- Lower plate of a serving robot's base. It holds battery and motor drivers, and the feet of the wheel guides. One a year.
- Datum: middle of the wheel axle; x across, y to the rear, mm.
- M6-threaded pillars stand on it at (±165, ±126), (±82, ±254) and (±118, ±71). The last four guide the wheels, and each pushes sideways with up to 130 N.
- Tyres 165 × 46 at x ±168 leave downward, with axle ends reaching in to x ±93 and 24 mm nuts.
- Castors, hung from a deck above, swivel within 117 mm circles at (±134, ±205).
- Screwed on from above: drivers, M4, (±54, -138) and (±54, -216); battery dock, M4, (±41, -8); buffers, M4, (±118, ±45); battery sled, M5, (0, 250); speaker facing down, M3, 34 mm square about (-108, -110).
- Skin, M4 from below: (±186, ±246), (±190, ±141).
- A light's lead passes at (70, -239).
- Room: 414 × 544. The drivers need cooling.

Everything here lies in one plane, so a flat laser-cut sheet does the job, with the threads tapped afterwards. The 15 tapped holes are cut at tap drill size: 2.5 mm for M3, 3.3 mm for M4 and 4.2 mm for M5. Cut at full thread diameter, they would hold no thread. Aluminium 5052 spreads the drivers' heat and keeps the base light. At 4 mm it gives an M4 screw more than five turns, so no nuts are needed underneath.

The plate is 410 × 540 mm, which leaves 2 mm to the skin all round. The wheel openings are 54 mm wide, 4 mm clear of the tyre on each side, and 214 mm long. A 60 mm wide bay runs inward from each to x 86, so axle and nut drop out with the wheel.

The castor holes are 120 mm. They leave only 5 mm of plate at the front and rear edges, which is acceptable because the castors do not hang from this plate. Pillar holes are 6.6 mm, so the guide pillars can settle parallel before their screws are tightened. Seven small holes let the speaker's sound out.

The model, in build123d:

```python
"""Floor plate. x and y count from the middle of the axle, z from the plate's underside, 42.5 mm below the axle."""

from build123d import *

CORNER_SCREWS = [(186, -246), (190, -141)]
PLATE_T = 4
FLOOR_W = 410
FLOOR_L = 540
PLATE_R = 40
SIDE_SPACER = (165, 126)
END_SPACER = (82, 254)
STRIP_HOLE = (70, -239)
STRIP_HOLE_D = 16
TRACK = 336
WELL_W = 54
WELL_FLOOR_Y = 107
CASTOR_AT = (134, 205)
CASTOR_WELL_D = 120
CARRIER_X = 118
ROD_Y = 71
SPRING_Y = 45
DROPOUT_X, DROPOUT_L = 86, 60  # the axle and its nut leave through the floor plate
BATTERY_L = 150
BATTERY_Y = 80
CRADLE_WALL = 3.5
THUMB_Y = 250
DOCK_L = 18
DOCK_SCREW_X = 41
DOCK_Y = BATTERY_Y - BATTERY_L / 2 - CRADLE_WALL - 0.5 - DOCK_L / 2
DRIVER_YS = (-138, -216)
DRIVER_HOLES = 108
SPEAKER_AT = (-108, -110)
SPEAKER_HOLES = 34
CLEAR = {3: 3.4, 4: 4.5, 5: 5.5, 6: 6.6}
TAP_DRILL = {3: 2.5, 4: 3.3, 5: 4.2, 6: 5.0}


def four(*spots):
    """Each spot in all four quarters."""
    return [(sx * x, sy * y) for x, y in spots for sx, sy in ((1, -1), (1, 1), (-1, 1), (-1, -1))]


def grid(centre, size):
    return [(centre[0] + x, centre[1] + y) for x, y in four((size[0] / 2, size[1] / 2))]


def both(spot):
    """A spot on the right, and its twin on the left."""
    return [spot, (-spot[0], spot[1])]


CASTORS = four(CASTOR_AT)
PANEL_SCREWS = both(END_SPACER)
SPACERS = four(SIDE_SPACER) + both((END_SPACER[0], -END_SPACER[1])) + PANEL_SCREWS
RODS = four((CARRIER_X, ROD_Y))
SPRINGS = four((CARRIER_X, SPRING_Y))
SHELL_SCREWS = four(*[(x, -y) for x, y in CORNER_SCREWS])
DRIVER_SCREWS, DOCK_SCREWS = [spot for y in DRIVER_YS for spot in both((DRIVER_HOLES / 2, y))], both((DOCK_SCREW_X, DOCK_Y))
SPEAKER_SCREWS = grid(SPEAKER_AT, (SPEAKER_HOLES,) * 2)
FLOOR_TAPS = {5: [(0, THUMB_Y)], 4: DRIVER_SCREWS + DOCK_SCREWS + SPRINGS, 3: SPEAKER_SCREWS}  # cut at the tap drill's diameter, and tapped afterwards


def holes(d, spots):
    with Locations(*spots):
        Circle(d / 2, mode=Mode.SUBTRACT)


with BuildPart() as p:
    with BuildSketch():
        RectangleRounded(FLOOR_W, FLOOR_L, PLATE_R)
        with GridLocations(TRACK, 0, 2, 1):
            RectangleRounded(WELL_W, 2 * WELL_FLOOR_Y, 6, mode=Mode.SUBTRACT)
        with GridLocations(TRACK / 2 + DROPOUT_X, 0, 2, 1):
            RectangleRounded(TRACK / 2 - DROPOUT_X, DROPOUT_L, 6, mode=Mode.SUBTRACT)
        holes(CASTOR_WELL_D, CASTORS)
        holes(CLEAR[6], SPACERS + RODS)
        holes(CLEAR[4], SHELL_SCREWS)
        holes(STRIP_HOLE_D, [STRIP_HOLE])
        with Locations(SPEAKER_AT):
            Circle(3.5, mode=Mode.SUBTRACT)
            with PolarLocations(12, 6):
                Circle(3.5, mode=Mode.SUBTRACT)
        for d, spots in FLOOR_TAPS.items():
            holes(TAP_DRILL[d], spots)
    extrude(amount=PLATE_T)

result = p.part
```
